Job: clamp the aramid yarn of a 2.8 mm fibre cable to an LC plug, and hold 50 N. Distances in mm from the plug body's rear face.

- The yarn lies over a brass neck, 3.4 across and 5.3 long. It has three ring grooves, 0.15 deep, at 1.2 pitch, the first starting at 1.5. Before clamping, the yarn needs 0.1 all round.
- A soft boot hooks round the neck in the first 0.8, which must stay free.
- The jacket starts at 6.3. The fibre inside it must stay free to slide 1.0, so the jacket mustn't be squeezed.
- A heat-shrink tube, 4.0 bore as supplied, slips over this part from 6.3 backward and ties it to the jacket.
- The part waits on the cable until the fibre is bonded.

Indoor use, −5 to 65 °C. Quantity: 100,000 a year.

The sleeve has to flow into grooves without cracking, so it is C260 brass, cold-formed from wire with a 0.35 mm wall and annealed afterwards, because forming hardens it.

It starts at 0.8 mm, behind the boot's hook, and is 8 mm long with two diameters. The front is formed with a 3.6 mm bore, which leaves room for the yarn. The crimp closes it to 3.32, 0.08 under the neck, and presses metal and yarn into the three grooves. Its section there is 4.3 mm², so 50 N gives under 12 MPa; the yarn's grip is what needs a pull test.

The tail isn't crimped. Its 3.0 mm bore clears the jacket by 0.1 all round, so the fibre inside can slide. At 3.7 mm outside it passes into the shrink tube, and a short cone joins it to the front.

The part in FreeCAD (millimetres):

```python
"""LC crimp sleeve, drawn as crimped. x runs toward the cable from the sleeve's front, 0.8 behind the plug body's rear face."""

import FreeCAD as App
import Part
from FreeCAD import Vector
from math import sqrt

CABLE_D = 2.8
BLOCK_END = 19.3
NECK_D = 3.4
NECK_L = 5.3
NECK_GROOVES = 3
SLEEVE_WALL = 0.35
SLEEVE_STEP = 1.0
LC_SLEEVE_L = 8
YARN_ROOM = 0.2
CRIMP_BITE = 0.08
GROOVE_X, GROOVE_DEPTH, GROOVE_W, GROOVE_PITCH = 0.7, 0.15, 0.5, 1.2  # the crimp presses sleeve and yarn into them
BOOT_LIP = 0.8
NECK_END = BLOCK_END + NECK_L
SLEEVE_TAIL_BORE = CABLE_D + YARN_ROOM
LC_SLEEVE_X = BLOCK_END + BOOT_LIP
LC_GRIP_L = NECK_END - LC_SLEEVE_X


def closed_on(d, bore, wall):
    """Outside diameter of a tube that is crimped or shrunk to a bore of d; it keeps its section."""
    return sqrt(d ** 2 + 4 * wall * (bore + wall))


def grooved(start, d, count):
    """Outline of a crimp neck's ring grooves."""
    r, root = d / 2, d / 2 - GROOVE_DEPTH
    starts = [start + GROOVE_X + GROOVE_PITCH * k for k in range(count)]
    return [p for x in starts for p in ((x, r), (x + GROOVE_DEPTH, root), (x + GROOVE_W, root), (x + GROOVE_W + GROOVE_DEPTH, r))]


def closed_tube(*stations):
    """A tube as crimped or shrunk, from (x, inner radius, the bore and the wall that it had)."""
    inside = [Vector(x, r, 0) for x, r, bore, wall in stations]
    outside = [Vector(x, closed_on(2 * r, bore, wall) / 2, 0) for x, r, bore, wall in reversed(stations)]
    profile = Part.Face(Part.makePolygon(inside + outside + inside[:1]))
    return profile.revolve(Vector(0, 0, 0), Vector(1, 0, 0), 360)


neck_d = NECK_D
grooves = NECK_GROOVES
grip_l = LC_GRIP_L
tail_bore = SLEEVE_TAIL_BORE
length = LC_SLEEVE_L

d = neck_d - CRIMP_BITE
on_neck = [(0, d / 2), *grooved(0, d, grooves), (grip_l, d / 2)]

result = closed_tube(*[(x, r, neck_d + YARN_ROOM, SLEEVE_WALL) for x, r in on_neck],
                     *[(x, tail_bore / 2, SLEEVE_TAIL_BORE, SLEEVE_WALL) for x in (grip_l + SLEEVE_STEP, length)])
Part.show(result)
```
